Each socket receives the spigot of a lift-off water vessel and opens its valve. There are three in a station, so 180,000 a year. Datum: socket axis, z = 0 at the underside of the deck above; mm.
- Seal: a silicone ring, 26.2 outside and 3 thick at its rim, which the deck is to squeeze by 0.5. Its lip hangs to z −4.4 and bends outward.
- Spigot: 18 outside, 13.6 bore, ends at z −9.7.
- Valve stem: its foot, 7.6 across, must be held at z −6.5 while the vessel stands. It pushes back with 1.5 N.
- Deck: screw seats at x ±20.5 end at z −2; 2.9 screws come from above and pull the socket up.
- Cradle before assembly: a sleeve of 30.6 bore, with notches 10.3 wide whose floors are at z −11.
- Outlet: a push-fit elbow for ¼ in tube, axis at y 8, gripping the last 16 above z −39.7. Passages 3 or wider.
- Drinking water, up to 0.5 bar.

PP suits drinking water and is cheap to mould, and the pressure is low.

- The cup is 30 mm across, with a gland 26 mm wide and 2.5 mm deep for the seal's 3 mm rim. Pulling the socket up against the deck gives the squeeze.
- Below the gland the bore is 22 mm, which leaves room for the lip to bend outward round the spigot.
- A pin 3 mm thick stands 8.5 mm up from the floor and holds the stem's foot at z −6.5. It is thin enough for water to pass round it inside the spigot.
- Two ears 10 mm wide lie in the cradle's notches. Bosses on them meet the deck's screw seats.
- The outlet is moulded on as a 6.35 mm stem that plugs straight into the elbow, so there is no extra joint. Its bore is at least 3.6 mm.

The tool parts under the ears, and the core forms the gland.

The part in FreeCAD (millimetres):

```python
"""Dock socket."""

import math

import FreeCAD as App
import Part
from FreeCAD import Vector

DRAFT = 0.5  # the upright walls lean so far
WALL = 2.8
THIN = 2.5
LEDGE_Z = 58
SKIRT, PLINTH = 14.5, 13.5
DOCK_DEPTH, DOCK_PIN, DOCK_EAR, DOCK_EAR_W, DOCK_EAR_Z, DOCK_PORT, DOCK_SINK = 15, 8.5, 20.5, 10, 8.5, 8, 2
DOCK_R = 15
GLAND_R = 13
GLAND_H = 2.5
DOCK_Z = PLINTH - WALL - SKIRT
TUBE_D = 6.35
BORE = 4
GRAB = 16
LEG = 21
PORT_Z = 24
SMALL = (2.9, 9.5, 5.5, 2.4, 2.3, 6.2)


def lean(height, draft=DRAFT):
    return abs(height) * math.tan(math.radians(draft))


def turned(profile, at=Vector(0, 0, 0)):
    """Feature: a profile (r, z) revolved about the z axis of a place."""
    points = [at + Vector(r, 0, z) for r, z in profile]
    face = Part.Face(Part.makePolygon(points + points[:1]))
    return face.revolve(at, Vector(0, 0, 1), 360)


def pin(d, z0, z1, at=Vector(0, 0, 0), draft=DRAFT):
    """Feature: a round pin or hole, d across at z0."""
    return Part.makeCone(d / 2, d / 2 - lean(z1 - z0, draft), abs(z1 - z0),
                         at + Vector(0, 0, z0), Vector(0, 0, z1 - z0))


DOCK_STUB = LEDGE_Z + SKIRT + DOCK_Z - (PORT_Z + LEG - GRAB)
DOCK_EARS = [Vector(x, 0, WALL - DOCK_SINK) for x in (-DOCK_EAR, DOCK_EAR)]

bore, ears, under = GLAND_R - 2, -DOCK_EAR_Z - THIN, -DOCK_DEPTH - THIN
dock = turned([(GLAND_R + 0.05, 0), (DOCK_R - 0.15, 0), (DOCK_R, ears), (bore + 2.2, ears), (bore + 2, under), (0, under),
               (0, -DOCK_DEPTH), (bore - 0.15, -DOCK_DEPTH), (bore, -GLAND_H), (GLAND_R, -GLAND_H)])

ear_end = DOCK_EAR + 5
for x in (GLAND_R, -ear_end):
    ear = Part.makeBox(ear_end - GLAND_R, DOCK_EAR_W, THIN, Vector(x, -DOCK_EAR_W / 2, ears))
    dock = dock.fuse(ear)

# a boss with its pilot hole below each screw seat
boss_h = DOCK_EAR_Z - DOCK_SINK
pilot = max(SMALL[1] + 0.8, WALL + boss_h - 1)
for seat in DOCK_EARS:
    dock = dock.fuse(pin(SMALL[5], -WALL, -WALL - boss_h, seat, draft=-DRAFT))
    dock = dock.cut(pin(SMALL[4], -WALL, -pilot, seat, draft=DRAFT))

dock = dock.fuse(pin(3, DOCK_PIN - DOCK_DEPTH, -DOCK_DEPTH, draft=-1))

# a 1/4 in stem for a push-fit fitting, pointing down; it has its full size at the collet, and is thickened above the mouth
port, tip = Vector(0, DOCK_PORT, 0), -DOCK_STUB
r, collet, mouth = TUBE_D / 2, tip + GRAB - 4, tip + GRAB + 4
dock = dock.fuse(turned([(0, tip), (r - 0.4, tip), (r - 0.1, collet - 10), (r + 0.08, mouth), (0, mouth)], port))
dock = dock.fuse(pin(8.2, mouth, under, port, draft=-1))
dock = dock.cut(pin(BORE - 0.4, tip, under + 3, port, draft=-DRAFT))

result = dock.removeSplitter()
Part.show(result)
```
